- One of two screws that lock a vise's swivel by hand. Each pulls a clamp ring up under the vise's foot and makes the ring turn with the foot.
- Datum: the seat on the foot, 12.5 mm across.
- Foot: 9 mm hole, 18.5 mm deep below the seat.
- Clamp ring: M8 thread, from 19.5 to 32 mm below the seat. The bench is at 33.5 mm.
- The body's wall stands 12.5 mm inboard of the screw's axis, and an anvil overhangs 67 mm above the seat. The screw must go in from the side, under the anvil.
- Hand lever: a 6.35 mm rod with ends 8 mm wide, sliding crosswise 12 mm above the seat.
- Loads: 9.5 N m, about 6 kN of pull, and 0.5 kN sideways from the ring.
- 20,000 a year; damp air.

Below the seat, two diameters do two jobs. An 8.8 mm plain shank fits the 9 mm hole closely, so the ring's sideways force goes into the foot with little slack. It steps down to M8 before the ring begins. The thread ends 32 mm down, level with the ring's underside and clear of the bench.

Above the seat, the head is 13.5 mm across, which leaves nearly 6 mm to the wall. An 11.5 mm collar, 3 mm high, lets it down into the seat. The 6.8 mm cross hole leaves 3.3 mm of steel either side, with its mouths opened to 8.5 mm. The whole screw is 52 mm long and passes under the anvil.

At 6 kN the thread carries about 160 MPa. For 20,000 a year I cold head it from 23MnB4 bolt steel, roll the thread, cross-drill, harden to class 8.8 and zinc plate. The head's edges have 1.5 mm radii, which also suit the hand.

The part in CadQuery (millimetres):

```python
"""Lock screw."""

import cadquery as cq

LOCK_HEAD_D = 13.5
LOCK_HEAD_L = 20
LOCK_EDGE_R = 1.5
COLLAR_D = 11.5
COLLAR_L = 3
LOCK_D, LOCK_PITCH, LOCK_L, LOCK_PLAIN, LOCK_TIP = 8, 1.25, 32, 18, 0.8  # M8
LOCK_HOLE, LOCK_PLAY = 9, 0.2  # the plain shanks key the ring to the body
TOMMY_AT = 12
TOMMY_HOLE = 6.8
TOMMY_MOUTH = 8.5
LOCK_SHANK_D = LOCK_HOLE - LOCK_PLAY
SHANK_L = LOCK_PLAIN - 1.5 * LOCK_PITCH


def cross_hole_mouths(z, across):
    """Where a handle's hole leaves a round head."""
    return [
        cq.Workplane("ZX", origin=(0, across / 2, z)),
        cq.Workplane("XZ", origin=(0, -across / 2, z)),
    ]


head = (
    cq.Workplane("XY", origin=(0, 0, COLLAR_L))
    .circle(LOCK_HEAD_D / 2)
    .extrude(LOCK_HEAD_L - COLLAR_L)
    .edges("%CIRCLE")
    .fillet(LOCK_EDGE_R)
)
collar = cq.Workplane("XY").circle(COLLAR_D / 2).extrude(TOMMY_AT)
shank = (
    cq.Workplane("XY")
    .circle(LOCK_SHANK_D / 2)
    .extrude(-SHANK_L)
    .faces("<Z")
    .edges()
    .chamfer((LOCK_SHANK_D - LOCK_D) / 2)
    .faces("<Z")
    .workplane()
    .circle(LOCK_D / 2)
    .extrude(LOCK_L - SHANK_L)
    .faces("<Z")
    .edges()
    .chamfer(LOCK_TIP)
)
screw = head.union(collar).union(shank)

for mouth in cross_hole_mouths(TOMMY_AT, LOCK_HEAD_D):
    screw = screw.copyWorkplane(mouth).cskHole(
        TOMMY_HOLE, TOMMY_MOUTH, 90, depth=LOCK_HEAD_D / 2
    )

result = screw
```
